Under each sole of an ankle exerciser a small lifter rises and falls 10 mm, 30 times a minute. You are designing its bottom end, the piece that the drive pushes on. Origin: on the lifter's axis at the pushed face, z up.

From below, a ball bearing's outer ring, 27 mm across and 4 wide, lifts the piece while wandering 5 mm to either side. A microswitch roller must also touch this face when the lifter is down; it covers 10.7 to 13.7 mm from the axis one way, at 3 mm the other way.

Above stands a sleeve, bore 18 and outside 20, with its end at z = 2. Round it sits a return spring, 26 mm outside and 23.2 inside. In it sits a spring 12 mm across, which pushes this piece out of the sleeve with 52 N. Both springs also start at z = 2.

The bearing presses with 95 N at most. Make 500 a year.

The bearing's narrow ring sets the material. A 4 mm wide, 27 mm ring under 95 N presses a flat steel face with about 250 MPa at the contact line. Stainless 303 takes that, turns easily and does not rust.

The piece is a 2 mm disc with a short hollow spigot, turned from bar, parted off and faced on the underside. The disc is 26 mm across for two reasons: it seats the whole return spring, and it reaches far enough out to cover about 2 mm of the switch roller's width.

The spigot is 17.92 mm across and 4 mm high, which leaves a thin gap in the sleeve for retaining compound. Its bonded area is about 197 mm², so the inner spring's 52 N shears it with only 0.26 MPa. A 12.5 mm bore down to the disc centres that spring, and a 0.5 mm chamfer leads the spigot into the sleeve.

The part in build123d (millimetres):

```python
"""Rod foot."""

from build123d import *

ROD_HOLLOW = 12.5
ROD_FOOT_D, ROD_FOOT_T, ROD_SPIGOT_D, ROD_SPIGOT_L = 26, 2, 17.92, 4
LOW = (Align.CENTER, Align.CENTER, Align.MIN)

with BuildPart() as foot:
    Cylinder(ROD_FOOT_D / 2, ROD_FOOT_T, align=LOW)
    with Locations((0, 0, ROD_FOOT_T)):
        Cylinder(ROD_SPIGOT_D / 2, ROD_SPIGOT_L, align=LOW)
    chamfer(foot.edges().sort_by(Axis.Z)[-1], 0.5)
    with Locations((0, 0, ROD_FOOT_T)):
        Cylinder(ROD_HOLLOW / 2, ROD_SPIGOT_L, align=LOW, mode=Mode.SUBTRACT)

result = foot.part
```
